A robot's left drive wheel needs an arm that lets it swing and also houses its gears; sizes are in mm from the axle's line and from the arm's wheel-side face. The 6 mm axle runs in a 6 × 9 × 10 plain bush, with the wheel's middle 11 from the face and a hub collar of 15.6 bore starting 4 from it, where hair must be kept out. The arm turns on a 4 mm pin 57 ahead and 7 below, between frame walls 22.3 toward the wheel and 16.7 away from it. A motor with a 10 pilot and two M2.5 holes 16 apart sits 53.3 ahead, 14.3 above. Gears of 17.4, 15.4 and 12.4 radius turn on the axle, on a 3 mm pin (20.9 ahead, 5.6 above) and on a 2 mm pin (38.8, 10.4), up to 12.6 deep; a separate lid, from 14 to 16 deep, holds the axle's outer bearing, 12 deep, and the outer ends of the two gear pins, and turns on the pivot pin in a 4.2 hole. A stop and a switch are met from a point 62 ahead, 37 above. The wheel bears up to 35 N; 30,000 a year.

Arm and gear case are one ABS moulding, so bush, pins and motor sit in the same piece. The lid holds the outer ends of the axle and the pins, so the gear centres depend on a joint only there. The arm is a tray 14 mm deep with a 2 mm back, drawn from a two-plate mould.

The bush's boss stands 7 mm out toward the wheel and enters the hub's collar by 3 mm, which makes a labyrinth against hair. It also brings the bush close to the load: with the outer bearing 14 mm away, 35 N at the wheel gives 35 × 23 / 14 = 58 N, or 1 MPa on the bush.

A tube runs 21.9 mm along the pivot pin toward the frame's inner wall and ends 0.4 mm short of it. This long base keeps the wheel upright. Its bore is 4.15 mm at that end and widens with draft to 4.9 mm at the lid, whose 4.2 mm hole guides the arm on the pin there.

A 3 mm thick horn rises to the stop, with a 7 mm peg that works the switch. Three hollow pillars take the lid's screws.

The model, in CadQuery:

```python
"""Left arm.

The origin lies on the wheel-side face, 35 below the axle's line; x runs to the rear, y up and z away from the wheel.
"""

import math
import cadquery as cq

WALL = 2.2
DRAFT, TALL_DRAFT = 1.0, 0.6
CORNER_R, RIB_ROOT_R = 1, 0.5  # inside corners: between walls, and at the root of a rib
SMALL_BOSS_D = 4.8
SMALL_CLEAR_D = 2.4
SEAT_PRESS = 0.09  # where a bush's seat is narrowest
SIDES = (-1, 1)  # the two opposite ways from a centre
PINION, FIRST_WHEEL, FIRST_PINION = (0.5, 12, 0.3), (0.5, 48, -0.3), (0.6, 12, 0.3)
SECOND_WHEEL, SECOND_PINION, WHEEL_GEAR = (0.6, 50, -0.3), (0.8, 12, 0.3), (0.8, 42, -0.3)
CASE_WALL, CASE_DEPTH, CASE_JOINT = 2, 14, 8
LOWER_GEARS = (3.4, 7.6)
GEAR_END_PLAY = 0.2
PIN_FOOT = 1
FIRST_PIN_D = 2
SECOND_PIN_D = 3
MOTOR_PILOT_D = 10
MOTOR_SCREW_R = 8
WHEEL_R = 35
ARM_Y = 128.5
ARM_ANGLE = 165
AXLE, ARM_PIVOT, HORN = (0, WHEEL_R), (-57, 28), (-62, 72)
ARM_PIN_D = 4
HORN_R = 4
STRIKER_D = 3.6
AXLE_STEPS = (-17, -7.2, 3.1, 4.1, 9.9, 13.8)
FRAME_Y = (104, 147.4)


def toward(start, length, angle):
    """The point that lies length from start, at an angle from +x."""
    return (start[0] + length * math.cos(math.radians(angle)), start[1] + length * math.sin(math.radians(angle)))


def circles(d, centres, z0, z1, draft=0):
    """Round prisms, true at z0, drawn to z1 and narrowing by the draft angle."""
    return cq.Workplane("XY", origin=(0, 0, z0)).pushPoints(centres).circle(d / 2).extrude(z1 - z0, taper=draft)


def band(discs, z=0):
    """The outline at height z of a band stretched round discs (x, y, r), listed anticlockwise."""
    spans = []
    for (x0, y0, r0), (x1, y1, r1) in zip(discs, discs[1:] + discs[:1]):
        normal = math.degrees(math.atan2(y1 - y0, x1 - x0) - math.acos((r0 - r1) / math.hypot(x1 - x0, y1 - y0)))
        spans.append((toward((x0, y0), r0, normal), toward((x1, y1), r1, normal), normal))
    outline = cq.Workplane("XY", origin=(0, 0, z)).moveTo(*spans[-1][1])
    for (x, y, r), before, after in zip(discs, spans[-1:] + spans[:-1], spans):
        middle = toward((x, y), r, before[2] + (after[2] - before[2]) % 360 / 2)
        outline = outline.threePointArc(middle, after[0]).lineTo(*after[1])
    return outline.close()


def hub_root(z):
    """Selects the edge at which the axle's hub meets a floor at height z."""
    x, y = AXLE
    return cq.selectors.BoxSelector((x - 8, y - 8, z - 0.1), (x + 8, y + 8, z + 0.1), boundingbox=True)


def centre_distance(a, b):
    return a[0] * (a[1] + b[1]) / 2


def motor_screws(motor, way):
    return [toward(motor, MOTOR_SCREW_R, way + s * 90) for s in SIDES]


SECOND_AT = toward(AXLE, centre_distance(SECOND_PINION, WHEEL_GEAR), ARM_ANGLE)
FIRST_AT = toward(SECOND_AT, centre_distance(FIRST_PINION, SECOND_WHEEL), ARM_ANGLE)
WHEEL_MOTOR_AT = toward(FIRST_AT, centre_distance(PINION, FIRST_WHEEL), ARM_ANGLE)
ARM_SHAPE = [(*AXLE, 20.4), (*WHEEL_MOTOR_AT, 14.5), (*ARM_PIVOT, 4.6)]
ARM_PINS = [(FIRST_AT, FIRST_PIN_D), (SECOND_AT, SECOND_PIN_D)]
ARM_SCREWS = [toward(AXLE, 20.4, ARM_ANGLE - 52), toward(AXLE, 20.4, ARM_ANGLE + 52), (-44, 25.2)]
ARM_TUBE_END = FRAME_Y[0] + WALL + 0.4 - ARM_Y
INNER_BUSH = (6, 9, 10)
INNER_BUSH_Z = AXLE_STEPS[1] + 0.2


def gear_tray():
    """The back and wall of a gear case, with its motor seat, pin seats and screw pillars."""
    hollow = (
        band([(x, y, r - CASE_WALL + 0.2) for x, y, r in ARM_SHAPE], CASE_DEPTH)
        .extrude(CASE_WALL - CASE_DEPTH, taper=TALL_DRAFT)
        .faces("<Z")
        .edges()
        .fillet(CORNER_R)
    )
    tray = (
        band(ARM_SHAPE)
        .extrude(CASE_DEPTH, taper=TALL_DRAFT)
        .union(circles(SMALL_BOSS_D + 3, ARM_SCREWS[:1], 0, CASE_DEPTH, TALL_DRAFT))  # the wall swells round the upper screw
        .cut(hollow)
        .union(circles(SMALL_BOSS_D, ARM_SCREWS, CASE_JOINT, CASE_WALL, -TALL_DRAFT))
        .cut(circles(SMALL_BOSS_D + 0.4, ARM_SCREWS, CASE_JOINT, CASE_DEPTH, -TALL_DRAFT))
        .cut(circles(SMALL_CLEAR_D, ARM_SCREWS, 0, CASE_JOINT, -TALL_DRAFT))
        .cut(circles(MOTOR_PILOT_D + 0.1, [WHEEL_MOTOR_AT], 0, CASE_JOINT))
        .cut(circles(2.7, motor_screws(WHEEL_MOTOR_AT, ARM_ANGLE), 0, CASE_JOINT))
    )
    for at, d in ARM_PINS:
        tray = tray.union(circles(d + 3, [at], CASE_WALL, LOWER_GEARS[0] - GEAR_END_PLAY))
        tray = tray.cut(circles(d + 0.02, [at], LOWER_GEARS[0], PIN_FOOT))
    return tray


def make_left_arm():
    """The gear case that is also the swing arm."""
    arm = (
        gear_tray()
        .union(circles(INNER_BUSH[1] + 4, [AXLE], 0, INNER_BUSH_Z, DRAFT))
        .edges(hub_root(0))
        .fillet(RIB_ROOT_R)
        .union(circles(INNER_BUSH[1] + 4, [AXLE], CASE_WALL, INNER_BUSH_Z + INNER_BUSH[2]))
        .edges(hub_root(CASE_WALL))
        .fillet(RIB_ROOT_R)
    )
    for end in (INNER_BUSH_Z, CASE_DEPTH):
        arm = arm.cut(circles(INNER_BUSH[1] - SEAT_PRESS, [AXLE], 0, end, -TALL_DRAFT))
    arm = (
        arm.union(circles(8.2, [ARM_PIVOT], 0, ARM_TUBE_END, TALL_DRAFT))
        .union(circles(8.2, [ARM_PIVOT], CASE_WALL, CASE_DEPTH, TALL_DRAFT))
        .cut(circles(ARM_PIN_D + 0.15, [ARM_PIVOT], ARM_TUBE_END, CASE_DEPTH, -TALL_DRAFT))
    )
    # The horn ends the drop, and its striker works the drop switch
    horn = (
        band([(*HORN, HORN_R), (ARM_PIVOT[0] - 1, 62, HORN_R)])
        .extrude(3)
        .cut(circles(2 * ARM_SHAPE[1][2] - 2, [WHEEL_MOTOR_AT], 0, 3))
    )
    return arm.union(horn).union(circles(STRIKER_D, [HORN], 0, -7, TALL_DRAFT))


result = make_left_arm()
```
